Wanted: a petrol tank of about 3.5 L for a spraying drone, 150 a year. It lies on a foam pad over the rear deck. Datum: craft centreline and rotor centre, y aft, z from the pad's top.

- It is held by two 45° hooks lined with sponge, whose lined faces turn inward and upward at z 16. The front one is 200 mm wide at the face y 115, the rear one 80 mm wide at the face y 281. They may reach 10 mm in.
- The pad is 6 mm thick. Screw heads 2.2 mm high stand in holes in it, in rows at x ±70 and ±146.
- A bought cap for a 42 mm neck, 4 mm pitch, at (0, 180).
- A level sender in a 20 mm hole at (72, 200); it reaches 66 mm down. Two weighted pick-ups hang from it and lie in opposite corners.

Keep within 340 mm width. It vibrates, leans 15° and carries 2.6 kg of fuel. Nothing may open its floor or its sides.

Rotational moulding in HDPE gives a seamless hollow body that petrol does not attack, and its simple mould is affordable at 150 a year. The wall is 3 mm and the edges are well rounded, so that the powder covers them.

The length of 166 mm follows from the hooks. The roof is flat, at 75 mm over the full width of 330 mm, with neck and sender on it. At 73 mm the box holds only about 3.4 L, and a raised part toward −x, up to 95 mm, does not add the rest: the neck joins the box at its inner roof, so filling a level tank shuts about 0.19 L of air into the raised part. Under the flat roof at 75 mm, 324 × 69 × 160 mm are 3.58 L; less 0.1 L for grooves, ribs and roundings, that holds about 3.5 L with the neck. The width stays at 330 mm: HDPE swells by up to 3 % in petrol, which already takes it to 340 mm. The 75 mm also suits the sender, whose end stays 3 mm above the inner floor, which is raised there; the last 0.3 L or so lie below its end.

Each end face has a groove 26 mm high, centred at z 29, and 10 mm deep with 45° flanks. The hooks hold the tank down there, so it needs no screws and no inserts.

The floor has no opening. Along x ±70 it is raised by 3 mm, which puts it 6.8 mm clear of the screw heads. At ±146 the side wall is close and the floor sags less, so 3.8 mm is enough.

Neck and thread are moulded. Only the sender's hole and the 25 mm filling hole are drilled afterwards, both in the top.

The part in build123d (millimetres):

```python
"""Fuel tank. x and y run from the craft's datum, but z = 0 lies 583 below the pad's top."""

from functools import cache
from math import radians, tan
from typing import NamedTuple
from build123d import *

class Drilling(NamedTuple):
    """A hole from its mouth. tap is the thread's size, thread its length; fit marks a reamed hole, blind one that ends in the drill's point."""

    at: tuple
    along: tuple
    d: float
    depth: float
    tap: int = 0
    thread: float = 0
    fit: bool = False
    blind: bool = False


UP, DOWN = (0, 0, 1), (0, 0, -1)
RIGHT = (1, 0, 0)
AFT = (0, 1, 0)
BOTH = (-1, 1)
AXIS_Z = 550
RAIL_H = 50
RAIL_Z1 = AXIS_Z + RAIL_H / 2
PLATE = 2
DECK_Z = RAIL_Z1 + PLATE
TANK_WALL = 3
THREAD_START = 7
FUEL_PAD = (316, 150, 6)
FUEL_RIB = (28, 16, 3)  # across the floor, over the screw heads at x 70 and -70: width at its foot and top, and height
FUEL_Z, FUEL_Y = DECK_Z + FUEL_PAD[2], (115, 281)
FUEL_TOP = [(165, 658), (-165, 658)]  # flat: a part above the neck's root would trap air
FUEL_NECK_Y, FUEL_NECK_D, FUEL_NECK_Z, FUEL_PITCH = 180, 42, 681, 4
SENDER_AT = (72, 200)
SENDER_D = 20
FUEL_GROOVE, FUEL_GROOVE_Z, FUEL_LIPS = (26, 10), 612, (200, 80)  # the deck's lip and a clamp hook into moulded grooves: no hole lies under the fuel
CONTROLLER_SCREW = (70, 40)
FUEL_HOLES = [
    Drilling((*SENDER_AT, FUEL_TOP[0][1]), DOWN, SENDER_D, TANK_WALL + 1),
    Drilling((0, FUEL_NECK_Y, FUEL_NECK_Z), DOWN, 25, TANK_WALL + 1),
]
FUEL_NECK = Pos(0, FUEL_NECK_Y, FUEL_NECK_Z)


def outline(*points):
    """A closed sketch through (x, y) or (x, y, corner radius)."""
    with BuildSketch() as sketch:
        turn = sum(a[0] * b[1] - a[1] * b[0] for a, b in zip(points, points[1:] + points[:1]))
        Polygon(*[p[:2] for p in (points if turn > 0 else points[::-1])], align=None)
        for x, y, radius in (p for p in points if len(p) > 2):
            fillet(sketch.vertices().sort_by_distance((x, y, 0))[0], radius)
    return sketch.sketch


def prism(sketch, axis, start, end, mode=Mode.ADD):
    """Extrudes a sketch from start to end: along x it lies in (y, z), along y in (x, z), along z in (x, y)."""
    plane, way = {"x": (Plane.YZ, RIGHT), "y": (Plane.XZ, AFT), "z": (Plane.XY, UP)}[axis]
    extrude(Pos(Vector(way) * min(start, end)) * (plane * sketch), abs(end - start), dir=way, mode=mode)


def turned(*points, mode=Mode.ADD):
    """Revolves an outline of (radius, z) about z."""
    revolve(Plane.XZ * outline(*points), Axis.Z, mode=mode)


def cylinder(d, start, end):
    run = Vector(end) - Vector(start)
    return Solid.make_cylinder(d / 2, run.length, Plane(start, z_dir=run))


def seat(at, way, across=None):
    """A place whose z points the given way."""
    return Location(Plane(at, x_dir=across, z_dir=way))


def drill(holes):
    """Cuts holes; a thread is drawn plain, at its major diameter."""
    for sizes in ([(hole, hole.d, hole.depth) for hole in holes], [(hole, hole.tap, hole.thread) for hole in holes if hole.tap]):
        cuts = [cylinder(d, Vector(hole.at) - Vector(hole.along) * 0.5, Vector(hole.at) + Vector(hole.along) * depth) for hole, d, depth in sizes]
        if cuts:
            add(cuts, mode=Mode.SUBTRACT)


def creases(shape):
    """The edges at which two faces meet at an angle."""
    sides = {}
    for face in shape.faces():
        for edge in face.edges():
            sides.setdefault(edge, []).append(face.normal_at(edge @ 0.5))
    return ShapeList(edge for edge, normals in sides.items() if len(normals) == 2 and normals[0].get_angle(normals[1]) > 2)


def tank_top(points, floor, y, inset, ribs=()):
    """A tank's section drawn out along y, with every edge rounded."""
    with BuildPart() as top:
        section = outline(*[(*p, 10) for p in [(points[-1][0], floor), *ribs, (points[0][0], floor), *points]])
        prism(offset(section, -inset, mode=Mode.PRIVATE) if inset else section, "y", y[0] + inset, y[1] - inset)
        fillet(creases(top.part), 8 - inset)
    return top.part


def tank_neck(d, length, inset):
    """A neck that ends at z = 0."""
    with BuildPart() as neck:
        turned((0, -inset), (d / 2 - inset, -inset, 5 - inset), (d / 2 - inset, -length + inset), (0, -length + inset))
    return neck.part


def neck_thread(d, pitch, turns=2, play=0):
    """The coarse right-hand ridge on a neck that ends at z = 0, or with play the groove for it."""
    r, high, root, crest = d / 2, 0.35 * pitch + play, 0.36 * pitch + play / 2, 0.1 * pitch + play / 2
    with BuildPart() as ridge:
        path = Edge.make_helix(pitch, pitch, r)
        with BuildSketch(Plane.XZ):
            add(outline((r - 0.3, -root), (r + high, -crest), (r + high, crest), (r - 0.3, root)))
        sweep(path=path, is_frenet=True)
    return [Plane((0, 0, -THREAD_START - k * pitch), AFT, DOWN) * ridge.part for k in range(turns)]


def fuel_groove(length, inset):
    """A groove with flanks at 45 degrees, along x and sunk along z."""
    wide, deep = FUEL_GROOVE
    with BuildPart() as groove:
        with BuildSketch(Plane.XY.offset(-1)):
            SlotCenterToCenter(length, wide + 2 + 2 * inset * tan(radians(22.5)))
        extrude(amount=deep + 1, taper=45)
        fillet(groove.edges().group_by(Axis.Z)[-1], 4 + inset)
    return groove.part


@cache
def fuel_tank_form(inset):
    foot, top, high = FUEL_RIB
    ribs = [(a * CONTROLLER_SCREW[0] + x / 2, FUEL_Z + z) for a in BOTH for x, z in ((-foot, 0), (-top, high), (top, high), (foot, 0))]
    with BuildPart() as form:
        add(tank_top(FUEL_TOP, FUEL_Z, FUEL_Y, inset, ribs))
        for y, way, length in zip(FUEL_Y, (1, -1), FUEL_LIPS):
            add(seat((0, y + way * inset, FUEL_GROOVE_Z), (0, way, 0), RIGHT) * fuel_groove(length, inset), mode=Mode.SUBTRACT)
        fillet(creases(form.part), 6 - inset)
        add(FUEL_NECK * tank_neck(FUEL_NECK_D, 50, inset))
        fillet(creases(form.part), 1.5 + inset)
        if not inset:
            add([FUEL_NECK * turn for turn in neck_thread(FUEL_NECK_D, FUEL_PITCH)])
    return form.part


with BuildPart() as tank:
    add(fuel_tank_form(0))
    add(fuel_tank_form(TANK_WALL), mode=Mode.SUBTRACT)
    drill(FUEL_HOLES)

result = tank.part
```
